A floor-standing test machine of about 120 kg rests on a welded steel stand with two legs, and this panel helps to tie them together. The legs' inner faces are 620 mm apart, and a top plate joins them with its underside 488.6 mm above the floor; two such panels face each other across the legs' middle and must form one closed beam, at most 90 mm deep from front to back, with at least 100 mm free under it for cleaning. A side pull of 250 N on the machine reaches the floor half through each leg; 120 panels are needed a year, for indoor use.

The pair must stop the legs from racking. I make each panel from 1.52 mm DC01 sheet, 620 mm long, laser-cut with one fold, then welded to both legs, the top plate and the other panel, and powder coated with them.

It reaches from 125 mm above the floor to the top plate, so the beam is 364 mm high. Half the side pull, 125 N, acts at a leg's feet, 307 mm below the beam's middle: 38 N m at each leg. Two sheets of that height have 67,000 mm³ of section modulus, so the stress is about 0.6 MPa. Stiffness against dents and clean welds settle the gauge, not strength.

The lower edge folds inward by 37 mm on a 2 mm inside radius. Two panels set 74 mm apart over their outer faces then meet edge to edge and close the beam from below. Edges that only touch pass no shear, so this seam must be stitch welded too, 20 mm in every 100 mm. No separate bottom strip is needed.

The part in OpenSCAD (millimetres):

```openscad
// Knee panel, drawn lying on its outer face: x = 0 is midway between the legs, y runs up from the lower edge,
// which is 125 mm above the floor, and z runs inward to the other panel.

$fn = 96;

SHEET = 1.52;
BEND_R = 2;
CAB_Z = 498;
LEG_X = 347;
LEG_W = 74;
STAND_TOP_T = 3.42;
DAMPER_T = 6;
LEG_TOP = CAB_Z - DAMPER_T - STAND_TOP_T;
KNEE_Z = 125;
KNEE_D = 74;

width = 2 * LEG_X - LEG_W;

// Points of an arc about c, from angle a to angle b.
function arc(c, r, a, b, n = $fn / 4) =
    [for (i = [0 : n]) let (q = a + (b - a) * i / n) c + r * [cos(q), sin(q)]];

// Section of a sheet that lies along x, with a bend of 90 degrees and its flange along y;
// the origin is the outer edge, were it sharp.
module bent_sheet(length, height, t = SHEET, r = BEND_R) {
    centre = [r + t, r + t];
    polygon(concat(
        arc(centre, r + t, 180, 270),
        [[length, 0], [length, t]],
        arc(centre, r, 270, 180),
        [[t, height], [0, height]]
    ));
}

rotate([90, 0, 90])
    linear_extrude(width, center = true)
        bent_sheet(LEG_TOP - KNEE_Z, KNEE_D / 2);
```
